- Job: closes the connector box on a welding robot's base and carries everything electrical in it.
- Datum: x from the centre line, z up from the robot's foot.
- Box: outside 190 mm wide, from z = 22 to 178; lips cover the inner 18 mm at top and bottom. Four M4 screws at x = ±70, z = 32.5 and 167.5. Foam tape lies between.
- Power socket, from outside: flange 117 × 45, body 85 × 34, four M4 screws at 103 × 32.
- Signal socket, from outside: flange 52 square, body 42 round, four M3 screws at 40 × 40.
- Inside: a circuit board 90 × 44 with M3 holes at 82 × 36, and a battery pack 74 × 46 with two M3 screws 64 apart.
- An M5 earth connection.
- Heavy plugs are pushed and pulled by hand.
- 600 a year.

Fitting four units on one small panel is the whole task. The sockets take the lower row: signal at (−61, 68), power at (28, 66). Their flanges then stand 4.5 mm apart and clear the screw heads below them. Board and battery share the upper row at z = 132, 8 mm apart, and end 5 mm or more below the upper lip. The earth stud fits between the rows at (0, 100).

A flat 2 mm sheet of DC01 is enough, cut by laser with 4 mm corners. Clinch nuts take the socket and battery screws, because the sheet is too thin to tap. Standoffs and earth stud are pressed into reamed holes, so the board can be unscrewed without loose nuts behind it. The power socket's window is 86 × 35 mm, 0.5 mm clear of the body all round, and the signal hole is 42.5 mm.

The part in FreeCAD (millimetres):

```python
"""Connector plate."""

import FreeCAD as App
import Part
from FreeCAD import Vector

Y = Vector(0, 1, 0)
CLEARANCE = {3: 3.4, 4: 4.5, 5: 5.5, 6: 6.6, 8: 9, 10: 11, 12: 13.5, 14: 15.5}
CLINCH = {3: (4.2, 6.3, 1.5), 4: (5.4, 7.9, 2), 5: (6.4, 8.7, 2)}  # self-clinching nuts: hole, body, height

BOX_HALF, BOX_LOW, BOX_HIGH, BOX_END = 95, 22, 178, 308
BOX_T = 2


def around(centre, width, height):
    """The corners of an upright rectangle round a point."""
    return [centre + Vector(u * width / 2, 0, v * height / 2) for u in (-1, 1) for v in (-1, 1)]


def oblong(u0, u1, v0, v1, r):
    """A plate as thick as the sheet, with rounded corners."""
    box = Part.makeBox(u1 - u0, BOX_T, v1 - v0, Vector(u0, BOX_END, v0))
    edges = [e for e in box.Edges if e.BoundBox.YLength > BOX_T / 2]
    return box.makeFillet(r, edges)


def drilled(points, d):
    """Holes through the sheet."""
    return [Part.makeCylinder(d / 2, BOX_T, p, Y) for p in points]


def clinched(points, size):
    """Holes for self-clinching nuts."""
    return drilled(points, CLINCH[size][0])


PLATE_BOLTS = [Vector(x, BOX_END, z) for x in (-70, 70) for z in (BOX_LOW + 10.5, BOX_HIGH - 10.5)]
SIGNAL_SHELL_D, SIGNAL_SHELL_HOLES = 42, 40
SIGNAL_SOCKET, POWER_SOCKET = Vector(-61, BOX_END, 68), Vector(28, BOX_END, 66)
SOCKET_BOLTS = around(SIGNAL_SOCKET, SIGNAL_SHELL_HOLES, SIGNAL_SHELL_HOLES)
POWER_WINDOW = (86, 35)
POWER_HOLES = (103, 32)
POWER_BOLTS = around(POWER_SOCKET, *POWER_HOLES)
POWER_NUTS = clinched(POWER_BOLTS, 4)
BOARD_L = 90
BOARD_W = 44
BOARD = Vector(-40, BOX_END, 132)
BOARD_POSTS = around(BOARD, BOARD_L - 8, BOARD_W - 8)
STANDOFF_HOLES = drilled(BOARD_POSTS, 4.2)
BATTERY = Vector(50, BOX_END, 132)
BATTERY_BOLTS = [BATTERY + Vector(-32, 0, 0), BATTERY + Vector(32, 0, 0)]
PLATE_NUTS = clinched(SOCKET_BOLTS + BATTERY_BOLTS, 3)
PLATE_EARTH = Vector(0, BOX_END, 100)
EARTH_HOLE = drilled([PLATE_EARTH], 5)

panel = oblong(-BOX_HALF, BOX_HALF, BOX_LOW, BOX_HIGH, 4)
window = oblong(
    POWER_SOCKET.x - POWER_WINDOW[0] / 2,
    POWER_SOCKET.x + POWER_WINDOW[0] / 2,
    POWER_SOCKET.z - POWER_WINDOW[1] / 2,
    POWER_SOCKET.z + POWER_WINDOW[1] / 2,
    2,
)
signal_hole = drilled([SIGNAL_SOCKET], SIGNAL_SHELL_D + 0.5)
plate_screws = drilled(PLATE_BOLTS, CLEARANCE[4])
panel = panel.cut([window] + signal_hole + plate_screws + STANDOFF_HOLES + EARTH_HOLE + PLATE_NUTS + POWER_NUTS)

result = panel
Part.show(result)
```
